Please design the lower roller shaft of a hand-cranked wax mill, 600 a year. Positions are from mid-length, with the timing-gear end negative.

- Bushes, bore 25 mm, span 159.9 to 202.9 mm at both ends. The gear end locates the shaft with 0.05 mm of float. The other end needs 2 mm of room.
- Timing gear: bore 22 mm, from −203 to −222 mm, tight, with a 6 × 6 × 20 key.
- Roller: bore 42 mm, 196.5 mm long, key 12 × 8 × 50. It must slide about 5 mm each way and is held by a 12 mm thick M40 × 1.5 ring nut at each end.
- Crank pinion: runs loose in 20 mm bushes from 205 to 255 mm. A 12 mm wide retainer follows it.

Loads: 2 kN across the roller, and 47 N m at the timing gear. In a jam there is 1.8 kN on the pinion at 215 mm and 200 N on the handle at 298 mm. The roller gap is only 0.2 mm, so bending matters. Soapy water splashes it.

Bending decides the middle and the bought bushes decide the ends. The material is C45, turned between centres, ground on the fits and zinc plated against the water, with the fits masked. On a journal, 8 µm of zinc would take 0.016 mm of the 0.04 mm clearance and then rub off into the bush, so the fits stay bare and are oiled instead. The roller's bore is packed with grease, as soapy water would wash oil out of it and the roller could rust fast to its seat.

The roller seat is 41.95 mm, 0.05 mm under the bore, so the roller slides on its key. The threads beside it are M40, small enough for the roller to pass over. They run from 93 mm out to the bearing shoulders, which leaves the nuts ample travel. Reliefs 4 mm wide and 37.6 mm in diameter let the threading tool run out.

Journals are 24.96 mm. The shoulder at −159.9 mm and the gear locate the shaft. The other shoulder stands 2 mm clear of its bush.

The gear seat is 22.04 mm for a tight fit, with its keyway open to the end. The pinion seat is 19.96 mm and runs to 268 mm, which leaves room for the retainer. At its root the jam gives about (200 × 93 + 1800 × 10) / 781 = 47 MPa, which C45 carries easily.

CAD program (CadQuery, mm):

```python
"""Lower shaft."""

from math import radians, tan
import cadquery as cq

ROLLER_BORE = 42
FRAME_L = 400
BASE_Z = 4
TOP_Z = 209
UPRIGHT_T = 30
DRAFT = 1
LEAN = (TOP_Z - BASE_Z) * tan(radians(DRAFT))
UPRIGHT_Y = FRAME_L / 2 - LEAN - UPRIGHT_T / 2
BLOCK_L = 36
BUSH_BORE = 25
BUSH_FLANGE_T = 3.5
END_FLOAT, END_ROOM = 0.05, 2  # the gear end locates each shaft; at the crank end it is free to grow
THRUST_Y, GEAR_Y = (UPRIGHT_Y + side * (BLOCK_L / 2 + BUSH_FLANGE_T + END_FLOAT / 2) for side in (-1, 1))
FREE_Y, DRIVE_Y = THRUST_Y - END_ROOM, GEAR_Y + END_ROOM
GEAR_BORE = 22
PINION_BORE = 20
GEAR_KEY = 6, 6, 20, 3.5, 2.8
ROLLER_KEY = 12, 8, 50, 5, 3.3
RUN, SLIDE, EDGE = 0.04, 0.05, 0.5  # running clearance, that of the lower roller on its shaft, chamfer
TIGHT = 0.04
KEY_TIGHT = 0.03
LOWER_ENDS = (-227, 268)
CENTRE_HOLE = (4, 9, 10)
JOURNAL_D = BUSH_BORE - RUN
THREAD_D = 40
RELIEF_D = 37.6
RELIEF_W = 4
SLIDE_Y = 89
LOWER_STEPS = [(GEAR_BORE + TIGHT, EDGE - GEAR_Y), (JOURNAL_D, -THRUST_Y), (THREAD_D, -SLIDE_Y - RELIEF_W), (RELIEF_D, -SLIDE_Y),
               (ROLLER_BORE - SLIDE, SLIDE_Y), (RELIEF_D, SLIDE_Y + RELIEF_W), (THREAD_D, FREE_Y), (JOURNAL_D, DRIVE_Y),
               (PINION_BORE - RUN, LOWER_ENDS[1])]
LOWER_KEY_Y = LOWER_ENDS[0] + GEAR_KEY[2] / 2


def stepped(start, steps, nose=1):
    """Half section (radius, z) of a shaft with chamfered outer corners; a step is a diameter and the z where it ends."""
    points, sizes = [], [0, *(d for d, _ in steps), 0]
    for before, (d, end), after in zip(sizes, steps, sizes[2:]):
        lead, tail = (min(1, (d - other) / 4) if other else 1 for other in (before, after))
        lead = lead if before else nose
        points += [(d / 2 - lead, start), (d / 2, start + lead)] if lead > 0 else [(d / 2, start)]
        points += [(d / 2, end - tail), (d / 2 - tail, end)] if tail > 0 else [(d / 2, end)]
        start = end
    return points


LOWER_SECTION = stepped(LOWER_ENDS[0], LOWER_STEPS)


def turned(section):
    return (
        cq.Workplane("XZ")
        .polyline([(0, section[0][1]), *section, (0, section[-1][1])])
        .close()
        .revolve(360, (0, 0, 0), (0, 1, 0))
    )


def key_seat(d, key, z=0):
    """Where a key lies in a shaft of that diameter: on +X, its length along Z."""
    return cq.Workplane("YZ", origin=(d / 2 - key[3], 0, z))


pilot, mouth, depth = CENTRE_HOLE

roller_seat = (
    key_seat(ROLLER_BORE, ROLLER_KEY)
    .slot2D(ROLLER_KEY[2], ROLLER_KEY[0], 90)
    .extrude(ROLLER_KEY[1])
)
gear_seat = (
    key_seat(GEAR_BORE, GEAR_KEY, LOWER_KEY_Y - GEAR_KEY[0])
    .slot2D(GEAR_KEY[2] + 2 * GEAR_KEY[0], GEAR_KEY[0] - KEY_TIGHT, 90)
    .extrude(ROLLER_KEY[1])
)

result = (
    turned(LOWER_SECTION)
    .faces("<Z").workplane().cskHole(pilot, mouth, 60, depth)
    .faces(">Z").workplane().cskHole(pilot, mouth, 60, depth)
    .cut(roller_seat)
    .cut(gear_seat)
)
```
